Two motors of a robot's leg stand side by side in one water room. Inlet and outlet both enter from the lid, midway between the motors and 12 mm to either side of the plane through their axes. Left alone, the water would go straight from one to the other. Please design the piece that sends it round both motors.

The cases are 30 mm in diameter, with parallel axes 36 mm apart. The room is 48 mm deep from its floor to the inside of the lid. The ports are 5 mm in diameter and must stay open. The piece goes in before the motors do.

The coolant is water and glycol at up to 65 °C. A small leak past the piece does no harm. Eight are needed a year.

The short way runs through the gap between the motors, so that is what I fill. The piece is a bar 12 mm wide, hollowed on two sides by the motors' own circles. It is 5.5 mm thick in the middle and about 8 mm at its edges. The gap is 6 mm at its narrowest, so once the motors are in, the bar can't slip out sideways.

Its edges end 6 mm from the middle and the ports begin at 9.5, which leaves both open.

Hollows like these would take time on a mill. Printed in PA12 they cost nothing extra, and eight pieces pay for no mould. I leave 0.25 mm to each motor, for the roughness of the print. For the lid that would be too tight: from 20 to 65 °C the bar grows 0.19 mm more than the aluminium room, the water it takes up adds about 0.15, and a print can come out 0.3 too long. That is 0.64 mm in all, and with a gap of 0.25 the bar could be 0.39 mm too long and push on the lid. So I leave 0.75 mm there, which makes the length 47.25 mm. The leak through that gap is still small. The foot is glued to the floor of the room.

The part in FreeCAD (millimetres):

```python
"""Jacket baffle. It shuts the short way between the motors, so that the water runs round both.

z = 0 is the outside of the room's 4 mm floor, and the lid lies toward -z: the glued foot is the end at z = -4."""

import FreeCAD as App
import Part
from FreeCAD import Vector

MOTOR_D = 30
TWIN = 36
JACKET_L = 56
JACKET_FLOOR = 4
BAFFLE, PRINT_GAP, JACKET_LAP = (12, 10), 0.25, 4
LID_GAP = 0.75  # the bar grows with heat and water, and a print can come out too long

TWIN_SPOTS = [(0, -TWIN / 2), (0, TWIN / 2)]

z0 = LID_GAP + JACKET_LAP - JACKET_L
baffle = Part.makeBox(BAFFLE[0], BAFFLE[1], -JACKET_FLOOR - z0, Vector(-BAFFLE[0] / 2, -BAFFLE[1] / 2, z0))
for x, y in TWIN_SPOTS:
    baffle = baffle.cut(Part.makeCylinder(MOTOR_D / 2 + PRINT_GAP, JACKET_L, Vector(x, y, -JACKET_L)))

result = baffle
Part.show(result)
```
